At each end of a linear axis the carriage needs a soft stop.

- It sits on the flat face of an end cap, on an M3 thread 18.5 mm above the centre line.
- The carriage's nose comes toward it: 18 mm wide, from 14.9 to 22 mm above the centre line, with a central notch 6.4 wide and 15 deep.
- At the end of the working stroke the nose is 16 mm from the cap and must not touch yet. Other metal parts collide when it is 4 mm from the cap.
- Room: a slot 20 mm wide, with a thin cover strip at 23 mm and the carriage's belt clamp below, up to 14.7 mm.
- Normal push 222 N. Worst case: 23 kg at 0.5 m/s with the 222 N still pushing.
- Oil mist and dust are likely.
- 600 a year.

Between first touch and metal contact there are at most 12 mm in which to absorb 2.9 J plus the motor's push. I use polyurethane of 95 Shore A, which stands oil, and have it cut by water jet from 15 mm plate, so it needs no mould.

The pad is 15 mm long. That leaves 1 mm free after the working stroke and 11 mm to squeeze. Its 14 × 5.5 mm section is smaller than the nose. It clears the slot by 3 mm on each side, and the strip by 1.75 mm, before it swells.

A 3.4 mm hole takes a long M3 button screw. Its head lies on the front of the pad and passes into the nose's notch as the rubber gives way.

At 222 N the pad gives 1 to 2 mm. The impact takes an estimated 7 mm.

The section is small because rubber keeps its volume and needs room to swell. A softer pad as large as the nose, 18 × 7 mm in NBR of 90 Shore A, would hold 1740 mm³. After 5 mm of squeeze it would fill the slot's width and reach the strip. At 7 mm its section would have grown from 116 to 218 mm², about 11 mm high in the 20 mm slot, and it would push the strip up by about 1 mm. My pad holds 1006 mm³, and at 7 mm it has swollen to about 18.6 × 7.3 mm. It then reaches from 14.8 to 22.2 mm above the centre line, which is 0.8 mm below the strip but only just above the belt clamp.

An impact test of the pad must confirm that, and show that the swelling rubber doesn't lift the strip or jam on the belt clamp.

The part in CadQuery (millimetres):

```python
"""Bumper. The origin is on the screw's axis, 18.5 above the centre line; y is up, and z runs from the pad's front to the cap."""

import cadquery as cq

END_GAP = 11  # squeeze left, from first touch until metal parts collide
THREAD = {2.5: (0.45, 2.9), 3: (0.5, 3.4), 4: (0.7, 4.5), 5: (0.8, 5.5), 6: (1, 6.6)}
BUMPER_W = 14  # polyurethane, 95 Shore A: squeezed by 7, it swells to about 18.6 x 7.3
BUMPER_H = 5.5
BUMPER_R = 1
COVER_T = 4
BUMPER_T = END_GAP + COVER_T

bumper = (
    cq.Workplane("XY")
    .rect(BUMPER_W, BUMPER_H)
    .extrude(BUMPER_T)
    .edges("|Z")
    .fillet(BUMPER_R)
    .faces(">Z")
    .workplane(origin=(0, 0, BUMPER_T))
    .hole(THREAD[3][1])
)

result = bumper
```
